In a small rubber-belt crawler this spacer keeps a sealed 6204 ball bearing in place on a 20 mm shaft, in two settings: between a driven wheel's hub and the bearing, and between an idler's bearing and the crawler's side plate. Both gaps are 33.0 mm long with the parts centred, a spacer sits at each end of either shaft, and each pair must leave 0.3 mm of end float in all; the bearing's inner ring is 28.6 mm across at its shoulder, and nothing may touch its seal. The driven wheel's hub is bored 25 mm, with a 0.5 mm chamfer and an 8 mm keyway; the hub and the side plates are bare aluminium 6061-T6. Side thrust in a turn reaches about 400 N, wet cement paste can get in, and 160 are needed a year.

Both gaps are the same, so one length serves all eight places: 33.0 less half the float, 32.85 mm. With 160 a year, one part number means one lathe set-up.

The outside is 28 mm, just inside the inner ring's 28.6 mm shoulder, so the sleeve pushes on that ring and stays off the seal. The bore is 20.5 mm. It slides over the bearing's journal without needing a fit, since the end faces do the work.

The faces have about 286 mm² before their chamfers, but the hub's chamfered bore leaves the sleeve only a ring from 26 to 27.4 mm to bear on, about 53 mm² beside the keyway. At 400 N that is 7.5 MPa, which aluminium 6061-T6, the hub's own metal, carries with ease. It does not suit the cement paste, though: at pH 12 to 13 the paste eats bare aluminium, and whatever the end faces lose is added to the 0.3 mm float. The sleeve is therefore made of stainless steel 303, and weighs 75 g where an aluminium one would weigh 25 g. That saves only the sleeve's own faces: the hub and the side plate still lose metal to the paste, and faster where they touch stainless steel. At assembly both are coated with waterproof grease where the sleeve bears, and the float is measured at each service; what it has gained is taken up with 20 x 28 mm stainless shim rings between sleeve and bearing. The model below is the sleeve alone, without grease or shim rings. The sleeve is turned from 28.575 mm bar, drilled, parted off and faced to length. Chamfers of 0.3 mm take off the burrs that would eat into the float.

The part in FreeCAD (millimetres):

```python
"""Shaft sleeve, of stainless steel 303, since cement paste eats bare aluminium."""

import FreeCAD as App
import Part
from FreeCAD import Vector

WHEEL_GAP = 16
SPAN = 208  # between the side plates
WHEEL_WEB = 45
SLEEVE_BORE = 20.5
HUB_DEPTH = 18
WHEEL_FLOAT = 0.3

SLEEVE_U = WHEEL_GAP / 2 + WHEEL_WEB
SLEEVE_L = SPAN / 2 - HUB_DEPTH - SLEEVE_U - WHEEL_FLOAT / 2

sleeve = Part.makeCylinder(28 / 2, SLEEVE_L)
sleeve = sleeve.cut(Part.makeCylinder(SLEEVE_BORE / 2, SLEEVE_L + 2, Vector(0, 0, -1)))
rims = [e for e in sleeve.Edges if isinstance(e.Curve, Part.Circle)]
sleeve = sleeve.makeChamfer(0.3, rims)

result = sleeve
Part.show(result)
```
